A spinning laser scanner stands on top of a floor robot and needs a roof, so that low furniture can't strike it. Datum: the scanner's axis, with z = 0 on the tops of three legs.

- The legs are 5.1 mm across at the top, at radius 38.5 and 120 degrees apart. Screws of 2.2 mm come up through them and stand 6.5 mm proud.
- The rotor is 62 mm across and reaches z = 5. It turns at 6 rev/s and must never be touched.
- The scanner looks out level all round. Keep z = -8.5 to -3 free.
- The robot's height limit lies at z = 37.
- Load: the robot jams under an edge and pushes with 30 N.
- Indoors, dusty, and in plain sight. 10,000 a year.

A shallow dish does this: 94 mm across and 13.5 high, moulded in PC-ABS for impact and a good surface. Its rim hangs to z = -2.5, just above the scanner's view, and its top ends at z = 11, so it adds little to the robot's height.

The ceiling lies at z = 8.5, which leaves 3.5 mm over the rotor. The rim wall is 2.5 mm thick, and the outer edge is bevelled so that a furniture edge tends to slide over it.

Three bosses hang from the ceiling onto the legs. At radius 38.5 and 5.4 mm across they stay 4.8 mm clear of the rotor. Their pilot holes are 9 mm deep for 6.5 mm of screw, so a screw can't bottom, and the top shows no fasteners. Everything draws along the axis, so the mould needs no side cores.

CAD program (OpenSCAD, mm):

```openscad
/* Lidar cap. Here z = 0 is the rim's lower edge, 2.5 mm below the tops of the legs, so the brief's heights are 2.5 less than the part's. HEIGHT, CAP_Z and LEG_TOP_Z count from the ground under the robot. */

$fn = 96;

THIN = 2.5;
DRAFT = 1.0;
SMALL_PILOT = 1.75;
HEIGHT = 204;
CAP_D = 94;
CAP_Z = 190.5;
LEG_R = 38.5;
LEG_ANGLES = [90, 210, 330];
LEG_TOP_Z = 193;

radius = CAP_D / 2;
height = HEIGHT - CAP_Z;

// A round boss or hole from the height start to end, narrowing by its draft.
module post(diameter, start, end, draft = DRAFT) {
    length = abs(end - start);
    translate([0, 0, start])
        mirror([0, 0, end < start ? 1 : 0])
            cylinder(h = length, r1 = diameter / 2, r2 = diameter / 2 - length * tan(draft));
}

// A cored hole for a thread-forming screw; a negative depth runs downward.
module pilot(mouth, depth, diameter) {
    post(diameter + 0.08, mouth - 0.1 * sign(depth), mouth + depth, 0.55);
}

module at_legs() {
    for (a = LEG_ANGLES)
        rotate(a) translate([LEG_R, 0, 0]) children();
}

module shell() {
    rotate_extrude($fn = 240)
        polygon([
            [0, height - 0.6],
            [33, height - 0.6],
            [33.5, height],
            [radius - 3, height],
            [radius - 0.2, height - 2.4],
            [radius, 2],
            [radius, 0],
            [radius - THIN, 0],
            [radius - THIN - 0.2, height - 4],
            [radius - 4.2, height - THIN],
            [0, height - THIN]
        ]);
}

module lidar_cap() {
    difference() {
        union() {
            shell();
            at_legs() post(5.4, height - 1.5, LEG_TOP_Z - CAP_Z);
        }
        at_legs() pilot(LEG_TOP_Z - CAP_Z, 9, SMALL_PILOT);
    }
}

lidar_cap();
```
